Two lead sockets at the rear of a motor need a firm seat, so that a fitter can pull their plugs. Coordinates start at the shaft axis, x running outward through the middle of a window in the end shield, y across it.
- Three-way socket: body 6.8 (x) by 15.2 mm (y), centred at (67.5, 0).
- Two-way socket: 5.6 by 8.6 mm, centred at (53, -3).
- Both come up through the window. A rim bears from below, and sprung ears catch over a panel 1.9 mm thick.
- The shield offers M3 threads at (36, -3) and (60, 28), level with the panel's underside.
- A thin sensor cable rises at (53, 10) and must stay free.
- The chamber's wall is at radius 75.
- Air near 100 °C. 400 a year.

The sockets' ears fix the thickness at 1.9 mm, and everything else is outline and holes, so the part is a flat blank laser cut from galvanised DX51D. Tumbling takes off the burrs that could cut a lead.

Each opening is 0.3 mm larger than its socket both ways, 7.1 x 15.5 and 5.9 x 8.9 mm. The narrowest strip round them is 2.3 mm, on the outer side. There the edge stays inside radius 74, 1 mm off the chamber's wall.

One arm runs inward to the screw at (36, -3), another sideways to the one at (60, 28). The two screws take the pull of the plugs, although the three-way socket lies 23 mm outside the line between them. Between the arms the outline steps back and leaves the sensor cable its way up. Both screw holes are 3.4 mm.

The model, in CadQuery:

```python
"""Socket plate."""

import cadquery as cq

CLEAR = {3: 3.4, 4: 4.5, 5: 5.5, 6: 6.6}
PHASE_WAYS, BRAKE_WAYS = (3, 4.2), (2, 3)  # contacts and their pitch
PHASE_SOCKET, BRAKE_SOCKET = (67.5, 0), (53, -3)
SOCKET_WALL = 1.3
SOCKET_PLAY = 0.3
PLATE_T, PLATE_SCREWS = 1.9, [(36, -3), (60, 28)]
PLATE_CORNERS = [(31, -10, 3), (60, -10, 0), (63, -12, 2), (73, -12, 1), (74, 0, 0), (73, 12, 0), (65, 33, 3), (55, 33, 3), (55, 24, 3), (60, 16, 3), (60, 4, 3), (31, 4, 3)]


def rounded_plate(corners, thickness):
    """A plate through corners (x, y, radius)."""
    body = cq.Workplane("XY").polyline([corner[:2] for corner in corners]).close().extrude(thickness)
    for x, y, radius in corners:
        if radius:
            body = body.edges(cq.selectors.NearestToPointSelector((x, y, thickness / 2))).fillet(radius)
    return body


def socket_size(ways, pitch, play=0):
    return pitch + 2 * SOCKET_WALL + play, ways * pitch + 2 * SOCKET_WALL + play


plate = rounded_plate(PLATE_CORNERS, PLATE_T)
for place, ways in ((PHASE_SOCKET, PHASE_WAYS), (BRAKE_SOCKET, BRAKE_WAYS)):
    socket = (
        cq.Workplane("XY")
        .center(*place)
        .rect(*socket_size(*ways, SOCKET_PLAY))
        .extrude(PLATE_T)
        .edges("|Z")
        .fillet(0.5)
    )
    plate = plate.cut(socket)
plate = plate.cut(cq.Workplane("XY").pushPoints(PLATE_SCREWS).circle(CLEAR[3] / 2).extrude(PLATE_T))

result = plate
```
